Two of these carry the tail of a 22 kg unmanned aircraft, so we need 100 a year. Each boom plugs into a socket under the wing and into a fin at the rear. Both bores are 30.4 mm, and their end faces are 975 mm apart. Measure from the front end face.

A connector holder is fitted in each end. Its flange, 1.5 mm thick, lies between the boom and the end face, and its body needs an inside diameter of at least 26 mm. A 5 mm cable runs from one to the other.

Level cross bolts pass through at 25 and 90 mm (M5, in the wing socket) and at 949 mm (M4, in the fin). The wing socket's mouth is at 152 mm. The tail pushes up or down with 69 N at 952 mm. Mass counts here, since weight behind the wing calls for ballast in the nose.

From the socket's mouth to the tail's force is 800 mm, so the boom bends with 69 × 800 = 55 N m. A 30 x 1 mm tube has a section modulus of 639 mm³ and sees 86 MPa. Aluminium 6061-T6 yields at 240 MPa or more, which leaves a good margin at only 0.24 kg. At that load the tail moves about 18 mm, which a vibration test must clear.

The tube is stock, sawn to 972 mm: the 975 mm between end faces less two flanges. The 28 mm inside takes the holders and the cable.

The cross holes are 5.2 mm for M5 and 4.2 mm for M4. They run level, so under up and down loads they lie where bending stress is lowest. After drilling, the tube is painted.

The model, in build123d:

```python
"""Boom. x runs forward along its axis, with the front end face at x = 240; z is up."""

from build123d import *

BOOM_D = 30
BOOM_WALL = 1
BOOM_X = (-735, 240)
HOLDER_FLANGE = 1.5
BOOM_BOLT_X = (150, 215)
TAIL_BOLT_X = (-709, -787)
Y = Vector(0, 1, 0)


def rod(at, along, d, length):
    return Solid.make_cylinder(d / 2, length, Plane(at, z_dir=along))


BOOM_HOLES = [*((x, 5.2) for x in BOOM_BOLT_X), (TAIL_BOLT_X[0], 4.2)]
BOOM_TUBE_X = (BOOM_X[0] + HOLDER_FLANGE, BOOM_X[1] - HOLDER_FLANGE)

with BuildPart() as boom:
    with BuildSketch(Plane.YZ.offset(BOOM_TUBE_X[0])):
        Circle(BOOM_D / 2)
        Circle(BOOM_D / 2 - BOOM_WALL, mode=Mode.SUBTRACT)
    extrude(amount=BOOM_TUBE_X[1] - BOOM_TUBE_X[0])
    add([rod((x, -BOOM_D, 0), Y, d, 2 * BOOM_D) for x, d in BOOM_HOLES], mode=Mode.SUBTRACT)

result = boom.part
```
